- The job: stiffen the free edge of a long sheet cover along each side of a rail bed, where hands rest during loading and cleaning.
- The cover is 1.5 mm steel and ends in a level lip, 20 wide, that points inward. The lip's top is 58 above the bed's deck, and its free edge is 185 from the bed's middle.
- End plates close the bed at both ends, 1807 apart inside.
- Heaters roll past 4 mm above the lip and overhang its edge by 5 mm. Their carriages pass 30 mm inside the edge.
- Stems of the bed's feet stand 8 above the deck, below the lip.
- The bed is welded and then painted, and stands indoors.
- Two per machine, 120 a year.

The lip is a strip of 20 x 1.5 with one free edge, and has only 20 x 1.5³ / 12 = 5.6 mm⁴ against bending downward. It needs depth, and the heaters leave just 4 mm above it, so the depth must hang below.

I use flat bar of 10 x 3 on edge, under the lip and flush with its free edge. That adds 3 x 10³ / 12 = 250 mm⁴. The same bar laid flat would add 22.5. It takes the place of a third fold in a cover 1.8 m long.

The bar is S235, so it welds to the cover and is painted with the bed. It is cut to 1807 and fills the length between the end plates. Stock bar already has the section, so sawing is the only work on it.

The part in build123d (millimetres):

```python
"""Cover bar. The origin is the bar's own middle, 186.5 from the bed's middle and 51.5 above the deck; x runs along the bed, z up."""

from build123d import *

BED_L = 1810
COVER_T = 1.5
COVER_BAR = (3, 10)
Z = Vector(0, 0, 1)


def outline(points):
    return Face(Wire.make_polygon([(u, v, 0) for u, v in points]))


def prism(section, start, end, plane=Plane.XY, mode=Mode.ADD, at=((0, 0),)):
    """Extrudes a section (a face, a sketch or corner points) between two heights over a plane, at each of the places."""
    face = outline(section) if isinstance(section, list) else section.face()
    feature = Solid.extrude(face, Z * (end - start))
    with Locations(*[plane.location * Pos(u, v, start) for u, v in at]):
        add(feature, mode=mode)


def slab(size, start, end, at=((0, 0),), plane=Plane.XY, r=0, mode=Mode.ADD):
    """Rectangular pads or windows, with corners of radius r."""
    with BuildSketch() as section:
        RectangleRounded(*size, r) if r else Rectangle(*size)
    prism(section.sketch, start, end, plane, mode, at)


with BuildPart() as bar:
    slab(COVER_BAR, -BED_L / 2 + COVER_T, BED_L / 2 - COVER_T, plane=Plane.YZ)

result = bar.part
```
